The handgrip of a laser welding gun is also its beam tube. Datum: the neck's shoulder; distances run toward the fibre.

- Neck: a spigot 23.96 across and 7.5 long. Three 90° dimples, 3.6 wide, lie 3.8 from the shoulder at 60°, 180° and 300°.
- Fibre socket at the other end: the same spigot and dimples. The fibre's tip lies 6 mm inside the socket's shoulder.
- Collimating lens: 20 across, 3 thick, its flat side 46.9 from the fibre's tip, held by a threaded ring 5 mm long. Clear aperture 16.
- A cover with a saddle of radius 16.5 is fixed along the front by two M3 screws, at 35 and 52.
- Bending at the neck: 7 N·m.
- 400 a year; as light as is sensible.

Lens and both spigots must share one axis, so I turn the grip from 6061 bar, with neck seat and lens seat in one chucking. The length adds up from the optics: 8.1 mm for the spigot and a gap, 5 for the ring, 3 for the lens, 46.9 to the fibre and 6 to the shoulder make 69 mm.

Outside it is 33 mm, to match the saddle. That leaves a 4.5 mm wall round the spigots, enough thread for M4 cone-point screws; 7 N·m stresses it by only 3 MPa. The screw holes lie 4 mm from each end, 0.2 further than the dimples, so the cones pull both neighbours tight against the grip.

The lens rests on a step with a 16 mm bore behind it, under an M21 × 0.75 thread. The cover's holes are blind and stop 1.7 mm short of the beam's bore.

The model, in CadQuery:

```python
"""Grip. At each end three cone-point screws bear on the far flanks of a spigot's dimples, and draw neck and fibre socket against it.

z runs toward the fibre, with the neck's shoulder at z = 62; x points to the front, and angles count from there."""

import cadquery as cq

GUN_SIDE = 16.5
APERTURE, LENS_D, LENS_T = 16, 20, 3
BACK_FOCUS = 46.9
NECK_END = 62
SPIGOT, GRIP_END = (24, 7.5), 131
GRIP_SCREWS, GRIP_SCREWS_Z = (60, 180, 300), (NECK_END + 4, GRIP_END - 4)
GRIP_COVER_SCREWS = (97, 114)
FIBRE_TIP = 125
COLLIMATOR_Z = FIBRE_TIP - BACK_FOCUS - LENS_T

r, seat = SPIGOT[0] / 2, COLLIMATOR_Z + LENS_T
start, end = NECK_END + SPIGOT[1] + 0.5, GRIP_END - SPIGOT[1] - 0.5

# A profile of (radius, z), revolved about z.
grip = (
    cq.Workplane("XZ")
    .polyline([(10.5, start), (r, start), (r, NECK_END + 0.3), (r + 0.3, NECK_END), (GUN_SIDE - 0.5, NECK_END), (GUN_SIDE, NECK_END + 0.5),
               (GUN_SIDE, GRIP_END), (r + 0.3, GRIP_END), (r, GRIP_END - 0.3), (r, end), (APERTURE / 2, end), (APERTURE / 2, seat),
               (LENS_D / 2 + 0.1, seat), (LENS_D / 2 + 0.1, COLLIMATOR_Z + 0.5), (10.5, COLLIMATOR_Z + 0.5)])
    .close()
    .revolve(360, (0, 0), (0, 1))
)

cover_screws = (
    cq.Workplane("YZ", origin=(GUN_SIDE, 0, 0))
    .pushPoints([(0, g) for g in GRIP_COVER_SCREWS])
    .circle(3 / 2)
    .extrude(-6.8)
)
grip = grip.cut(cover_screws)

grip_screws = (
    cq.Workplane("YZ")
    .pushPoints([(0, g) for g in GRIP_SCREWS_Z])
    .circle(4 / 2)
    .extrude(GUN_SIDE)
)
for angle in GRIP_SCREWS:
    grip = grip.cut(grip_screws.rotate((0, 0, 0), (0, 0, 1), angle))

result = grip
```
